- Upper one of two equal-loaded webs that carry a steriliser's door from hinge to lock.
- Datum: x from the chamber's axis toward the lock; d outward from the steel door plate's front face, on which the bar stands edge-on.
- At 3 bar the plate loads this bar with 8.5 kN, centred 83 mm either side of the axis. Hinge and hook pin each take half.
- Hinge bush: 14 mm outside, x −154, d 20. Hook pin: 14 mm, x 154, d 33. Both must line up with the lower bar.
- A lock motor sits on top, its shaft at x 109, d 21, with a 22 mm bush round the crank. Its four M4 threads lie at x 74 and 122, d 6 and 36.
- An M5 door-stop screw: x −138, d 8.
- The latch enters a pocket from x 141.5 outward, down to d 19.
- Room: x −170 to 168, d up to 55.
- 3,000 a year.

Bending at the middle sets the depth. Half the load at each pin gives 4.2 kN × (154 − 83) mm = 300 N·m. A web 8 mm thick and 39 mm deep has 8 × 39² / 6 = 2,030 mm³, so it sees 148 MPa without counting the plate's help. S355 suits that and welds well.

From x = 60 toward the lock the web is 46 mm deep. The hook pin's hole reaches d = 40 and would break out of a 39 mm web; here 6 mm of steel remains beyond it. The outer motor screws need the same depth.

At the lock end the bar is cut back to d = 19 so that the latch pocket fits. Bending has fallen off by there.

Laser cutting gives the outline. The bores for hinge, hook pin and crank bush are cut undersize and reamed after welding, because weld heat would pull finished holes out of line with the lower bar. The motor's screw holes are countersunk from below. Zinc plating comes last.

The part in OpenSCAD (millimetres):

```openscad
// Upper bar. x is the brief's; y runs toward the chamber, with the door plate's
// front face at y = -28, so d = -28 - y. The bar's underside is z = 0.

$fn = 96;
eps = 0.01;

HINGE = [-154, -48];
DOOR_OPEN = 119;
LID_T = 3;
LID_Y = -14;
PLATE_T = 8;
TONGUE_X = -158;
BREAK_T = 2.5;
SHIM_T = 0.5;  // none to three shims behind the lid set the squeeze of its gasket
LINER_Y = LID_Y - LID_T - SHIM_T;
PLATE_Y = LINER_Y - BREAK_T;
BAR_FRONT = -74;
BUSH_D = 14;
// door stop
FINGER_ANGLE = -110;
FINGER_L = 19;
FINGER_W = 10;
STOP_HEAD = 8.5;
STOP = HINGE + turn([FINGER_L - 1, (FINGER_W + STOP_HEAD) / 2], FINGER_ANGLE + DOOR_OPEN);
PIVOT = [154, -61];
HOOK_EYE = 13;
HOOK_SWING = 30;
THROW = 12;
CRANK_BUSH_D = 22;
CRANK = PIVOT + [-THROW / tan(HOOK_SWING / 2), THROW];
MOTOR_HOLES = [for (x = [-35, 13], y = [-15, 15]) [x, y]];
M4_SINK = 8.96;
POCKET_X = [141.5, 168.5];
POCKET_Y = -47;
HOOK_PIN_D = 14;

function turn(v, a) = [v.x * cos(a) - v.y * sin(a), v.x * sin(a) + v.y * cos(a)];

// Rounds all corners of a profile, outer and inner.
module fillet(r) {
    offset(r = -r) offset(delta = r)
        offset(r = r) offset(delta = -r)
            children();
}

// One of the two webs of the door beam; holes: diameter and places.
module door_bar(holes = []) {
    back = PLATE_Y - PLATE_T;
    step = POCKET_X[0] - 1;
    end = PIVOT.x + HOOK_EYE;

    linear_extrude(PLATE_T)
        difference() {
            fillet(2)
                polygon([
                    [HINGE.x - 13, HINGE.y - 13],
                    [-90, BAR_FRONT + 7],
                    [40, BAR_FRONT + 7],
                    [60, BAR_FRONT],
                    [end, BAR_FRONT],
                    [end, POCKET_Y],
                    [step, POCKET_Y],
                    [step - 12, back],
                    [TONGUE_X, back],
                    [HINGE.x - 13, HINGE.y + 8]
                ]);
            for (hole = concat([[BUSH_D, [HINGE]], [HOOK_PIN_D, [PIVOT]], [5, [STOP]]], holes))
                for (p = hole[1])
                    translate(p) circle(d = hole[0]);
        }
}

// Through hole for an M4 countersunk screw, its head at z = 0.
module motor_hole() {
    translate([0, 0, -eps]) cylinder(r = 2.25, h = PLATE_T + 2 * eps);
    translate([0, 0, -eps]) cylinder(r1 = M4_SINK / 2 + eps, r2 = 0, h = M4_SINK / 2 + eps);
}

difference() {
    door_bar([[CRANK_BUSH_D, [CRANK]]]);
    for (p = MOTOR_HOLES)
        translate(CRANK + p) motor_hole();
}
```
